- Carries a 17 g slip ring by its rotor, under a winch reel, and turns with the reel at up to 60 rpm.
- Datum: reel axis, and the lower end faces of two bosses on the reel; z up.
- Bosses: 6 in diameter at ±17.5, each with a pilot for a 2.2 x 6.5 tapping screw, head 1.8 high.
- Rotor: a 6 mm stainless stub that ends at z = 0. The slip ring's still body, 22 in diameter, begins at z = -2.7.
- The well round it has 21.9 radius, and its floor is at z = -5.1.
- Leads and a connector fill the space above z = 0.
- Fresh water, 3 m. Two a year.

The space sets the thickness: 2.7 mm lies between the bosses and the slip ring's still body. A 2 mm bar leaves 0.7 mm of running gap, and the screw heads below it still clear the well's floor by 1.3 mm.

The bar is 6 mm wide, as wide as the bosses, with round ends at 20.5 mm radius, 1.4 mm inside the well. At the middle it widens to a 10 mm disc, so 1.8 mm of material surrounds the rotor's hole.

That hole is 6.4 mm, which leaves 0.2 mm all round for adhesive. The bond covers about 38 mm² of the rotor and carries 0.17 N of weight and the slip ring's small drag. The screw holes are 2.8 mm, so the bar can shift a little and find the rotor's centre before the screws are tightened.

PA12 from the powder printer is enough for this load, and the flat bar needs nothing after printing but cleaning.

The part in CadQuery (millimetres):

```python
"""Slip ring bridge. Carries the slip ring by its rotor, under the reel.

Drawn from its underside: z = 0 here lies 2 mm below the bosses' end faces.
"""

import cadquery as cq

PRINT_BOND = 0.4  # play on the diameter of a bonded seat, as printed
BRIDGE_R = 17.5
BRIDGE_W = 6
BRIDGE_T = 2
BRIDGE_CLEAR = 2.8
SLIP_ROTOR_D = 6

bridge = (
    cq.Workplane("XY")
    .slot2D(2 * BRIDGE_R + BRIDGE_W, BRIDGE_W)
    .extrude(BRIDGE_T)
    .union(cq.Workplane("XY").circle(SLIP_ROTOR_D / 2 + BRIDGE_T).extrude(BRIDGE_T))
    .pushPoints([(0, 0)])
    .circle((SLIP_ROTOR_D + PRINT_BOND) / 2)
    .cutThruAll()
    .pushPoints([(-BRIDGE_R, 0), (BRIDGE_R, 0)])
    .circle(BRIDGE_CLEAR / 2)
    .cutThruAll()
)

result = bridge
```
